Three floor sensors hang in openings in the floor plate of a driverless tug: two read magnetic tape, one reads tags. One bracket should serve all three, so we need 120 a year.

Take the plate's top face, at the middle of the opening, as datum. The opening is 200 mm wide across the tug. M4 threads lie 113 mm either side of the middle. Each sensor is 30 mm high, at most 168 mm long, and weighs about 0.2 kg. Its top must seat 15 mm above the datum, so that its face keeps the right height over the floor. It has two M4 threads in its top, 120 mm apart, and an 11 mm plug standing up 30 mm to one side. At the ends of the tug, the shell is 25.5 mm from the sensor's centre line, and the castors' brackets stand on the plate from 122 mm either side of the middle. The bracket must not disturb the magnetic field, and fore-and-aft position needs a little adjustment.

Steel beside a tape sensor would bend the field it reads, so the bracket is aluminium: 2 mm 5052-H32, which folds without cracking and needs no paint indoors.

The shape is a hat. Two feet stand on the floor plate, two short walls rise at the edges of the opening, and the bridge between them has its underside at 15 mm, where the sensor's top seats. The height is set by the folds, so nothing has to be shimmed. With 0.2 kg to carry, a 26 mm wide strip is enough, and it keeps 12.5 mm from the shell. The feet end 120 mm from the middle, 2 mm short of the castors' brackets.

The bridge has two 4.5 mm holes, 120 mm apart, and a 14 mm hole that lets the plug through. The feet have slots of 12 x 4.5 mm running fore and aft, which give nearly 4 mm of adjustment each way. All cuts are made flat; then the feet are folded first and the walls after them.

CAD program (CadQuery, mm):

```python
"""Sensor bracket."""

import cadquery as cq

THIN_T, HAT_SPAN, HAT_H, HAT_W, HAT_FOOT, HAT_SCREWS = 2, 200, 15, 26, 20, 120  # the sensors' faces hang 15 below the plate's top face
SENSOR_PLUG = (30, 0, 8)

half, toe = HAT_SPAN / 2, HAT_SPAN / 2 + HAT_FOOT
top = HAT_H + THIN_T
near = [(-toe, 0), (-half, 0), (-half, HAT_H), (half, HAT_H), (half, 0), (toe, 0)]
far = [(toe, THIN_T), (half + THIN_T, THIN_T), (half + THIN_T, top), (-half - THIN_T, top), (-half - THIN_T, THIN_T), (-toe, THIN_T)]


def bends(*heights):
    """Picks the bend edges at the given heights, without the ends of the feet."""
    return lambda e: abs(e.Center().x) < toe - 1 and any(abs(e.Center().z - z) < 0.01 for z in heights)


hat = (
    cq.Workplane("XZ")
    .polyline(near + far)
    .close()
    .extrude(HAT_W / 2, both=True)
    .edges("|Y")
    .filter(bends(THIN_T, HAT_H))
    .fillet(THIN_T)  # inside radius
    .edges("|Y")
    .filter(bends(0, top))
    .fillet(2 * THIN_T)  # outside radius
)
hat = (
    hat.copyWorkplane(cq.Workplane("XY"))
    .rarray(HAT_SPAN + HAT_FOOT + 6, 1, 2, 1)
    .slot2D(12, 4.5, 90)
    .rarray(HAT_SCREWS, 1, 2, 1)
    .circle(2.25)
    .pushPoints([SENSOR_PLUG[:2]])
    .circle(7)  # the sensor's plug
    .cutBlind(top)
)

result = hat
```
